Join a bevel gear to the wave generator of a small 50:1 reducer in a robot's wrist. Take the reducer's input face as zero, positive toward the gear. The wave generator has an 11 mm bore and, on its far side at −7.5 mm, four M3 threads on a 17 mm circle. Two 8 × 16 × 5 mm bearings have their outer faces at −1 and 25 mm, with a loose spacer between their inner rings. The gear has a 6 mm bore with a driving flat; its hub rests at 25 mm and its front face is at 33 mm. The joint peaks at 23 N m, so at 75% efficiency 0.61 N m arrives here, at up to 6000 rpm in both directions. 400 a year.

Torque is small: 0.61 N m gives about 14 MPa in a plain 6 mm section, before the flat and the end thread. Stiff location matters more, so I turn the shaft from C45 in two chuckings.

A flange 24 mm across and 3 mm thick bolts to the far side of the wave generator with four M3 screws, and a 10.97 mm neck centres it in the bore. The neck ends at −1 mm and forms the shoulder for the first bearing. The journal is 8.002 mm, a light press for both inner rings.

The journal stops and the flat starts at 24.5 mm, 0.5 mm inside the second bearing's face. The gear thus bears on the inner ring, so that one M3 end screw clamps gear, bearings and spacer against the shoulder. Two bearings, each up to 0.12 mm narrow, can leave the stack 0.24 mm short; if the flat started only at 25 mm, the step at its end would stop the gear there and leave the inner rings loose. From 24.5 mm, the gear can follow the shortest stack and still has 0.26 mm to spare. The shaft also ends 0.5 mm below the gear's front face, so that the screw's washer pulls on the gear. A flat 2.5 mm from the axis drives it both ways.

The part in OpenSCAD (millimetres):

```openscad
// J6 input shaft.

$fn = 96;
eps = 0.01;

FIT = 0.03;
SLIP = 0.02;
LEAD = 0.5;
PITCH = 0.5;      // M3
CLEARANCE = 3.4;  // M3
WRIST_FACE = 44;

GEAR_CAM = 6;
CAM_DEPTH = 1.5;  // of every wave generator, behind its reducer's input face
FLAT = 2.5;       // from a shaft's axis to its driving flat

B688_BORE = 8;
B688_GRIP = 0.002;  // of a pressed inner ring on its k5 journal
MITRE_BACK = 16;
MITRE_WEB = 8;
MITRE_BORE = 6;
STEP_BACK = 0.5;  // journal and flat meet so far inside the bearing's face, for two narrow bearings can bring the gear 0.24 closer
CAM_BORE = 11;
CAM_PCD = 17;
CAM_FLANGE = 3;
NOSE_SEAT = WRIST_FACE - 5;
NOSE_FLOOR = 2;
J6_FACE = NOSE_SEAT + NOSE_FLOOR;

journal = B688_BORE + B688_GRIP;
shoulder = J6_FACE - MITRE_BACK;
end_d = MITRE_BORE;
end = J6_FACE - MITRE_WEB - 0.5;
back = -CAM_DEPTH - GEAR_CAM;
chamfer = LEAD - 0.1;

// A round piece along z, with its outside corners chamfered.
module turned() {
    start = back - CAM_FLANGE;
    flange_r = (CAM_PCD + 7) / 2;
    cam_r = (CAM_BORE - FIT) / 2;
    journal_r = journal / 2;
    end_r = (end_d - SLIP) / 2;
    rotate_extrude()
        polygon([
            [0, start],
            [flange_r - chamfer, start],
            [flange_r, start + chamfer],
            [flange_r, back - chamfer],
            [flange_r - chamfer, back],
            [cam_r, back],
            [cam_r, -1 - chamfer],
            [cam_r - chamfer, -1],
            [journal_r, -1],
            [journal_r, shoulder - STEP_BACK - chamfer],
            [journal_r - chamfer, shoulder - STEP_BACK],
            [end_r, shoulder - STEP_BACK],
            [end_r, end - chamfer],
            [end_r - chamfer, end],
            [0, end]
        ]);
}

// Holes on a bolt circle, half a step off the axes.
module flange_holes(count = 4) {
    for (k = [0 : count - 1])
        rotate([0, 0, 180 * (2 * k + 1) / count])
            translate([CAM_PCD / 2, 0, back - CAM_FLANGE - 1])
                cylinder(d = CLEARANCE, h = CAM_FLANGE + 1 + eps);
}

module tapped(d, depth) {
    translate([0, 0, end - depth])
        cylinder(d = d, h = depth + 1);
    translate([0, 0, end - depth - 2 * PITCH])
        cylinder(d = d - PITCH, h = depth + 2 * PITCH);
}

// A shaft's flat, and the thread of its end screw.
module driving_end() {
    translate([FLAT, -9, shoulder - STEP_BACK])
        cube([end_d / 2 - FLAT + 0.5, 18, 10]);
    tapped(3, 5.5);
}

difference() {
    turned();
    flange_holes();
    driving_end();
}
```
